- It seals the top edge of the rear leaf of a van's double side door against rain and dust.
- Datum: the leaf's outer face at its top edge. The edge is 734 mm long and 30 mm deep.
- The door frame leaves a gap of 10 mm above the edge. Its outer face lies 4 mm behind the leaf's.
- At the hinge end an upright seal comes up the leaf's side. Its visible band is 42 mm wide, and the two must meet as one even band.
- At the other end the front leaf's seal closes over the joint, right up to the end of this edge; nothing may stick out there.
- The leaf swings outward by hand, so closing must be light.
- Sun, frost, washing. One per van, 500 a year.

Two barriers are better than one on a top edge, where water runs down the wall. The section has an outer band that lies over the frame and sheds rain, and an inner lip that wipes the frame inside the gap.

I extrude it in EPDM, which stands sun and frost. A 3 mm leg covers the leaf's 30 mm edge and is bonded there. The band is 42 mm wide and 4 mm thick, as deep as the step to the frame. Near its rim it thickens to 5.2 mm, so a bead is pressed 1.2 mm onto the frame. The inner lip reaches 13 mm across the 10 mm gap and tapers toward its tip, so it bends easily and the door still closes by hand.

The hinge end is cut at 45 degrees to meet the upright seal. The other end is cut square at the leaf's edge, out of the front leaf's way.

CAD program (CadQuery, mm):

```python
"""Header seal."""

import cadquery as cq

LEAF_IN = 21
LEAF_OUT = 755
SEAL_W, SEAL_T, SEAL_BEAD = 42, 4, 5.2  # the outer lip lies on the frame and sheds the rain
DOOR_W = LEAF_OUT - LEAF_IN
SEAL_LIP = 13
SEAL_SECTION = [(0, 0), (0, -30), (3, -30), (SEAL_LIP, -17), (SEAL_LIP - 1, -16), (3, -25), (3, -7), (6, -SEAL_T), (18, -SEAL_T), (24, -SEAL_BEAD), (SEAL_W - 4, -SEAL_BEAD),
                (SEAL_W, -1.5), (SEAL_W - 6, 0)]


def plate(points, start, end, plane="XY"):
    return cq.Workplane(plane).workplane(offset=start).polyline(points).close().extrude(end - start)


length = DOOR_W
start = 0
end = 1

strip = plate(SEAL_SECTION, -length, length, "YZ").intersect(
    plate([(-length / 2 + start, -1), (length / 2 - end, -1), (length / 2 + 50 * end, 50), (-length / 2 - 50 * start, 50)], -30, 1)
)

result = strip
```
